The filler neck of our spray tank is moulded polyethylene and too uneven to carry a thread. Design the part that gives it one, joined for life and leak-tight; 2,000 a year.

The neck is 185 mm across outside, with a 156 mm mouth, a flat top and R 10 on the outer edge. It stands 40 mm above the tank, with R 8 at its foot. The lid has an internal thread, 196 mm by 3 mm pitch, with a 192.8 mm core, and needs at least five turns. On your top face, the datum, the lid presses a sponge gasket of 178 to 194 mm. A strainer basket hangs in the opening: 148 mm across at the top, under a rim of 159 mm.

Pressure inside stays below 0.05 bar, which lifts the lid with about 125 N. Expect sun, pesticides, and a lid put on crooked by gloved hands.

The joint decides the material: HDPE welds to the polyethylene neck, and a round part can be spun on, so it needs no glue, screws or seal. The underside of the 4 mm top flange melts on to the flat of the neck. A short collar in the 156 mm mouth centres it while it spins. A collar of the mouth's own 156 mm would have no play at its root and would bind before the flange is pressed home, so it measures 155 mm at the root and 154.6 mm at the tip, which gives at least 0.5 mm a side.

The ring is injection moulded, with a skirt outside the neck that carries the thread. At 34 mm high in all, it ends 10 mm above the tank and clears the radius at the neck's foot. The skirt is moulded slightly oversize and turned to 196 mm, and the thread is cut from 6 to 24 mm below the top: six turns. Cutting gives a rounder thread than shrinking plastic would, and the mould needs no slides for it.

Above the thread a plain pilot of 191.5 mm centres the lid within 0.65 mm before the first turn catches. It is too short to keep the lid from tilting: the lid is level only when its edge rests all round on the start of the thread, and one that catches crooked must be turned back and set down again. The bore of 149 mm lets the basket drop in freely.

CAD program (build123d, mm):

```python
"""Neck ring."""

from build123d import *

TANK_WALL = 5
MOUTH_D = 156
RING_D = 196
RING_BORE = 149
RING_WALL = 4
RING_H = 34
ADD = Mode.ADD
CUT = Mode.SUBTRACT
FRONT = Plane(origin=(0, 0, 0), x_dir=(1, 0, 0), z_dir=(0, -1, 0))  # sketches in x, z


def outline(corners, plane=Plane.XY):
    """A sketch through corners (u, v) or (u, v, radius)."""
    with BuildSketch(plane) as sketch:
        Polygon(*[c[:2] for c in corners], align=None)
        for c in corners:
            if len(c) > 2 and c[2] > 0:
                fillet(sketch.vertices().sort_by_distance((c[0], c[1], 0))[0], c[2])
    return sketch.sketch


def rectangle(u0, u1, v0, v1, radius=0):
    (u0, u1), (v0, v1) = sorted((u0, u1)), sorted((v0, v1))
    return [(u, v, radius) if radius else (u, v) for u, v in ((u0, v0), (u1, v0), (u1, v1), (u0, v1))]


def lathe(profile, arc=360, about=0, mode=ADD):
    """Revolves (radius, z) corners about z; a part turn lies evenly about the given angle."""
    revolve(outline(profile, FRONT).rotate(Axis.Z, about - arc / 2 if arc < 360 else 0), Axis.Z, arc, mode=mode)


def turned(profile):
    with BuildPart() as piece:
        lathe(profile)
    return piece.part


RING_PILOT = (191.5, -6)
RING_THREAD = -24
COLLAR_PLAY = 0.5  # a side, at the collar's root: it must spin freely in the mouth


def neck_ring_moulding():
    """z = 0 is its top; the gasket bears there."""
    outside, pilot, collar = RING_D / 2, RING_PILOT[0] / 2, MOUTH_D / 2 - COLLAR_PLAY
    return turned([(RING_BORE / 2, 0), (pilot - 0.1, 0, 1), (pilot, -4), (outside + 0.1, RING_PILOT[1] - 0.1), (outside + 0.4, -RING_H), (outside - 3.5, -RING_H),
                   (outside - 3.8, -RING_WALL, 8), (collar, -RING_WALL), (collar - 0.2, -RING_WALL - TANK_WALL), (RING_BORE / 2 + 0.2, -RING_WALL - TANK_WALL)])


with BuildPart() as neck:
    add(neck_ring_moulding())
    lathe(rectangle(RING_D / 2, RING_D, 0, RING_THREAD - 2), mode=CUT)

result = neck.part
```
